A welding robot's cables plug in behind its base. This housing joins the sockets to the arm's harness and shelters the position electronics. Datum: waist axis at the base's underside; x right, y forward, z up.

- Front: seals on a gasket at y = -177. The base has M6 threads at x ±98, z 45 and 125, one more at x 98, z 85 for an earth stud, screwed in from inside the box, and a cable tunnel 170 wide from z 34 to 146.
- Rear: a flat lid, inner face at y = -355, on a gasket that washers round the screws hold at 1.6 mm. It carries the sockets and, on its inside, a 156 by 104 mm circuit board centred at x -38, z 84.
- A battery pack, 30 by 36 by 58 mm deep, is changed from above without opening the lid. Its 56 by 72 mm hatch is centred at x -146, y -234.
- The turning turret passes overhead: stay below z = 190.
- IP54, among spatter and dust.
- 200 a year.

The box is a deep tray, open to the rear, so one sand core forms the whole inside, and the lid brings board and sockets out with it. Aluminium A356 is light and needs no die at 200 a year.

The battery's hatch is centred at x = -146, so the body extends to x = -185 as a pod on the left. It is 303 mm wide and 154 high. The side walls and floor are 6 mm, the roof 10. The front wall is 10 mm, spot-faced to 8 under the base screws, and a 160 by 100 mm window leaves it room to seal round the tunnel.

Six M5 bosses of 19 mm spread the lid's pressure round the rim. The hatch sits on a raised pad at z = 170, with a 36 by 44 mm opening for the pack and a 1.6 mm recess that limits how far its gasket is squeezed. Both gasket faces and the pad are milled; the other outer faces keep their draft, except the pad's sides, which have none. The pad stands across the pattern's draw, so the pattern must carry it as a loose piece.

CAD program (CadQuery, mm):

```python
"""Connector box."""

import math
import cadquery as cq

STOCK = 3  # machining allowance on castings
DRAFT = 1.2  # degrees
PITCH = {4: 0.7, 5: 0.8}
CLEAR = {6: 6.6}
GASKET_STOP = (6.4, 12, 1.6)
NECK_BACK = -177
TUNNEL = ((-85, 85), (34, 146))
BOX_SCREWS = ((-98, 98), (45, 125))
EARTH_AT = (98, 85)
BOX_X, BOX_Z, BOX_BACK, BOX_WALL = (-185, 118), (8, 162), -355, 6
POD_FRONT = -192  # the battery pod on the box's left
BOX_WINDOW = (160, 100, 15)
LID_SCREWS = ((-174, -30, 107), (19, 150))
LID_BOSS = 19
HATCH_AT, HATCH, HATCH_WINDOW, HATCH_LEVEL, HATCH_SCREW = (-146, -234), (56, 72), (36, 44, 7), 170, 31  # it lies on a raised boss
HATCH_GASKET = (46, 52, 10)  # in a recess as deep as a gasket stop


def grid(us, vs):
    return [(u, v) for u in us for v in vs]


def both(value):
    return -value, value


def rounded(width, height, radius):
    return cq.Sketch().rect(width, height).vertices().fillet(radius)


def drafted(start, end, xs, zs):
    """A block with rounded corners that narrows from start to end along y."""
    return (
        cq.Workplane("ZX", origin=(sum(xs) / 2, start, sum(zs) / 2))
        .placeSketch(rounded(zs[1] - zs[0], xs[1] - xs[0], 12))
        .extrude(end - start, taper=DRAFT)
    )


def tapped(size, depth):
    """The tool for a blind tapped hole: its mouth is at the origin and it goes down."""
    r = size / 2
    core, bottom = r - PITCH[size] / 2, -depth - 2 * PITCH[size]
    return (
        cq.Workplane("XZ")
        .polyline([(0, 0), (r, 0), (r, -depth), (core, -depth), (core, bottom),
                   (0, bottom - core * math.tan(math.radians(20)))])
        .close()
        .revolve(360, (0, 0, 0), (0, 1, 0))
        .val()
    )


NECK_HOLES = grid(*BOX_SCREWS) + [EARTH_AT]
BOX_RIM, BOX_INSIDE = BOX_BACK + GASKET_STOP[2], NECK_BACK - BOX_WALL - 2


def connector_box_body():
    pod = drafted(BOX_RIM - STOCK, POD_FRONT, BOX_X, BOX_Z).faces(">Y").edges().fillet(6)
    neck = drafted(BOX_RIM - STOCK, NECK_BACK, both(BOX_X[1] - 1), (BOX_Z[0] + 1, BOX_Z[1] - 1))
    hatch_boss = (
        cq.Workplane("XY", origin=(*HATCH_AT, BOX_Z[1] - BOX_WALL))
        .rect(*HATCH)
        .extrude(HATCH_LEVEL - BOX_Z[1] + BOX_WALL)
        .edges("|Z")
        .fillet(9)
    )
    return pod.union(neck).union(hatch_boss)


def connector_box_room():
    """Open to the rear, with bosses for the lid's screws and a window to the base."""
    inner_z, middle = (BOX_Z[0] + BOX_WALL, BOX_Z[1] - BOX_WALL - 4), sum(TUNNEL[1]) / 2
    pod = (
        drafted(BOX_RIM - STOCK, POD_FRONT - BOX_WALL, (BOX_X[0] + BOX_WALL, BOX_X[1] - BOX_WALL), inner_z)
        .faces(">Y").edges().fillet(4)
    )
    neck = (
        drafted(BOX_RIM - STOCK, BOX_INSIDE - 2, both(BOX_X[1] - BOX_WALL - 1), (inner_z[0] + 1, inner_z[1] - 1))
        .faces(">Y").edges().fillet(3)
    )
    window = (
        cq.Workplane("XZ", origin=(0, BOX_INSIDE - 4, middle))
        .rect(*BOX_WINDOW[:2])
        .extrude(-(NECK_BACK + STOCK - BOX_INSIDE + 4))
        .edges("|Y")
        .fillet(BOX_WINDOW[2])
    )
    bosses = (
        cq.Workplane("XZ", origin=(0, BOX_RIM - STOCK, 0))
        .pushPoints(grid(*LID_SCREWS))
        .circle(LID_BOSS / 2)
        .extrude(-(STOCK + 19))
        .faces(">Y").edges().fillet(4)
    )
    return pod.union(neck).union(window).cut(bosses)


part = connector_box_body().cut(connector_box_room())

# The rim is faced, then tapped for the lid's screws
rim = cq.Workplane("XZ", origin=(0, BOX_RIM, 0))
part = part.cut(rim.rect(1000, 1000).extrude(10 * STOCK))
lid_hole = tapped(5, 13)
part = (
    part.copyWorkplane(rim)
    .pushPoints(grid(*LID_SCREWS))
    .cutEach(lambda loc: lid_hole.moved(loc), True)
)

# Screw holes to the neck, spot faced from inside
part = (
    part.copyWorkplane(cq.Workplane("XZ", origin=(0, BOX_INSIDE - 5, 0)))
    .pushPoints(NECK_HOLES)
    .cboreHole(CLEAR[6], 14, 5)
)

# The battery hatch: window, gasket recess and screws
hatch = cq.Workplane("XY", origin=(*HATCH_AT, HATCH_LEVEL))
hatch_hole = tapped(4, 9)
part = (
    part.cut(hatch.placeSketch(rounded(*HATCH_WINDOW)).extrude(-(HATCH_LEVEL - BOX_Z[1] + 15)))
    .cut(
        cq.Workplane("XY", origin=(*HATCH_AT, HATCH_LEVEL))
        .placeSketch(rounded(HATCH_GASKET[0] + 1, HATCH_GASKET[1] + 1, HATCH_GASKET[2]))
        .extrude(-GASKET_STOP[2])
    )
    .copyWorkplane(hatch)
    .pushPoints([(0, v) for v in both(HATCH_SCREW)])
    .cutEach(lambda loc: hatch_hole.moved(loc), True)
)

result = part
```
